- Carries the moving contacts of one pole in a 690 V switch and passes the drive on to the next pole.
- Datum: its axis Z at the pole's middle; angles from the front, at OFF. It turns 40 degrees to ON.
- Bearings: 25.35 mm bores in side walls from Z = 15.5 to 17.5 on both sides.
- Couplings: eight teeth 3.6 mm wide, the first centred at 22.5 degrees, root radius 8, outer radius 10.7. A plug enters from +Z; this piece enters its neighbour by 6 mm at -Z. Up to 4 N m if one pole sticks.
- Contacts: two pairs of 2 mm copper blades in the planes Z = 7 and -7, centred at 19 and -99 degrees, radii 15.1 to 27. Each has 2.8 mm holes at radius 18.6, 18 degrees either side of centre. A 45 N spring on a 2.5 mm pin at radius 19.8 squeezes the pair onto a 2.5 mm knife, which comes in to radius 21.3; inner faces then stand 1.85 mm from the plane.
- A slider's fork, 4.2 mm wide, must rise from Y = -7.5 to 4.1.
- 90,000 a year.

The piece has to insulate, stay round in its bearings and carry teeth, so it is one PBT-GF30 moulding drawn along its axis. That pull forms the teeth without slides.

The hub is 27 mm across with 25 mm journals. The toothed socket runs nearly the whole length, which cores the hub to about 2.8 mm of wall at the tooth grooves and 5.5 between them, and still leaves a closed disc before the plug. At 4 N m each of the eight teeth carries 4,000 / (8 x 9.2) = 54 N, under 3 MPa in shear.

Each blade pair floats on 2.6 mm studs on a web 2.4 mm thick, so the blades can align themselves with the knife. Bosses under the spring stop the blades 0.3 mm closer than their working position. An open pair therefore stays ready to take the knife.

For the fork I put a 4 mm cam at radius 17, at -26 degrees. Forty degrees of turn lift it 17 x (sin 14 + sin 26) = 11.6 mm.

The model, in CadQuery:

```python
"""Rotor."""

import cadquery as cq
from math import cos, radians, sin

WALL, DRAFT, PLAY = 2, 0.6, 0.2
POLE_W = 35
ROTOR_TURN = 40
SIDE = POLE_W / 2
FLOOR = SIDE - WALL
BAR_T = 2.5
CONTACT_Z = 7  # the upper and lower contacts lie on either side of the middle
SUPPORT_KNIFE = (-14, 40)
TERMINAL_KNIFE = (78, 132)
JOURNAL_R, HUB_R, TEETH, TOOTH_W = 12.5, 13.5, 8, 3.6
SOCKET_R, GROOVE_R, PLUG_L = 8, 10.7, 6
WEB_ANGLE, WEB_R, WEB_T, STUD_R, STUD_ANGLE, STUD_D = 24, 20.6, 2.4, 18.6, 18, 2.6
BLADE_T = 2
BLADE_R = (15.1, 27)
BLADE_ON = (SUPPORT_KNIFE[1] + TERMINAL_KNIFE[0]) / 2
LAND_H = 0.6
FOLLOW_UP = 0.3
BLADE_Z = BAR_T / 2 + LAND_H
BLADES = [(BLADE_ON - ROTOR_TURN, CONTACT_Z), (-BLADE_ON - ROTOR_TURN, -CONTACT_Z)]
COIL_R = 19.8
LOCK_T = 2
CAM_R, CAM_D, CAM_OFF = 17, 4, -26


def polar(r, angle):
    return r * cos(radians(angle)), r * sin(radians(angle))


def sector(r0, r1, start, end):
    middle = (start + end) / 2
    return (
        cq.Workplane("XY")
        .moveTo(*polar(r0, start))
        .lineTo(*polar(r1, start))
        .threePointArc(polar(r1, middle), polar(r1, end))
        .lineTo(*polar(r0, end))
        .threePointArc(polar(r0, middle), polar(r0, start))
        .close()
    )


def downward(z):
    """A workplane at height z that faces down."""
    return cq.Workplane(cq.Plane(origin=(0, 0, z), xDir=(1, 0, 0), normal=(0, 0, -1)))


def coupling(start, end, less=0, draft=DRAFT):
    """The toothed form by which the cross shaft and the rotors drive each other, narrowing downwards."""
    depth = start - end
    body = downward(start).circle(SOCKET_R - less).extrude(depth, taper=draft)
    # Each bar makes two opposite teeth
    bar = downward(start).rect(3 * SOCKET_R, TOOTH_W - less).extrude(depth, taper=draft)
    for i in range(TEETH // 2):
        body = body.union(bar.rotate((0, 0, 0), (0, 0, 1), (i + 0.5) * 360 / TEETH))
    return body.intersect(downward(start).circle(GROOVE_R - less).extrude(depth, taper=draft))


rotor = (
    cq.Workplane("XY")
    .circle(HUB_R)
    .extrude(FLOOR - PLAY, taper=DRAFT)
    .union(
        cq.Workplane("XY", origin=(0, 0, FLOOR - PLAY))
        .circle(JOURNAL_R)
        .extrude(SIDE - FLOOR, taper=DRAFT)
    )
    .mirror("XY", union=True)
)
rotor = rotor.union(coupling(-SIDE + PLAY, -SIDE - PLUG_L, less=0.15))
rotor = rotor.cut(coupling(SIDE, -FLOOR + 1, draft=0.5))
rotor = rotor.cut(
    cq.Workplane("XY", origin=(0, 0, -SIDE - PLUG_L))
    .circle(SOCKET_R - 2.5)
    .extrude(PLUG_L + PLAY, taper=1)
)

# A pair of blades floats on each web's studs; when open it rests on the boss under its spring, and hardly drags
web = sector(HUB_R - 1, WEB_R, -WEB_ANGLE, WEB_ANGLE).extrude(WEB_T / 2, both=True)
boss = (
    cq.Workplane("XY", origin=(0, 0, WEB_T / 2))
    .center((BLADE_R[0] + COIL_R + 0.4) / 2, 0)
    .rect(COIL_R + 0.4 - BLADE_R[0], 6)
    .extrude(BLADE_Z - FOLLOW_UP - WEB_T / 2)
)
studs = (
    cq.Workplane("XY", origin=(0, 0, WEB_T / 2))
    .pushPoints([polar(STUD_R, STUD_ANGLE), polar(STUD_R, -STUD_ANGLE)])
    .circle(STUD_D / 2)
    .extrude(BLADE_Z + BLADE_T - WEB_T / 2, taper=DRAFT)
)
notch = (
    downward(BLADE_Z)
    .center(COIL_R + 0.75, 0)
    .placeSketch(cq.Sketch().rect(4.5, 3).vertices().fillet(1.4))
    .extrude(BLADE_Z, taper=DRAFT)
)
for tool in (boss, studs):
    web = web.union(tool).union(tool.mirror("XY"))
web = web.cut(notch).cut(notch.mirror("XY"))
for angle, z in BLADES:
    rotor = rotor.union(web.rotate((0, 0, 0), (0, 0, 1), angle).translate((0, 0, z)))

# Cam that works the cover lock
cam = (
    cq.Workplane("XY")
    .center((HUB_R - 1 + CAM_R) / 2, 0)
    .rect(CAM_R - HUB_R + 1, 2)
    .extrude(LOCK_T, taper=DRAFT)
    .union(cq.Workplane("XY").center(CAM_R, 0).circle(CAM_D / 2).extrude(LOCK_T, taper=DRAFT))
    .mirror("XY", union=True)
    .rotate((0, 0, 0), (0, 0, 1), CAM_OFF)
)
rotor = rotor.union(cam)

result = rotor
```
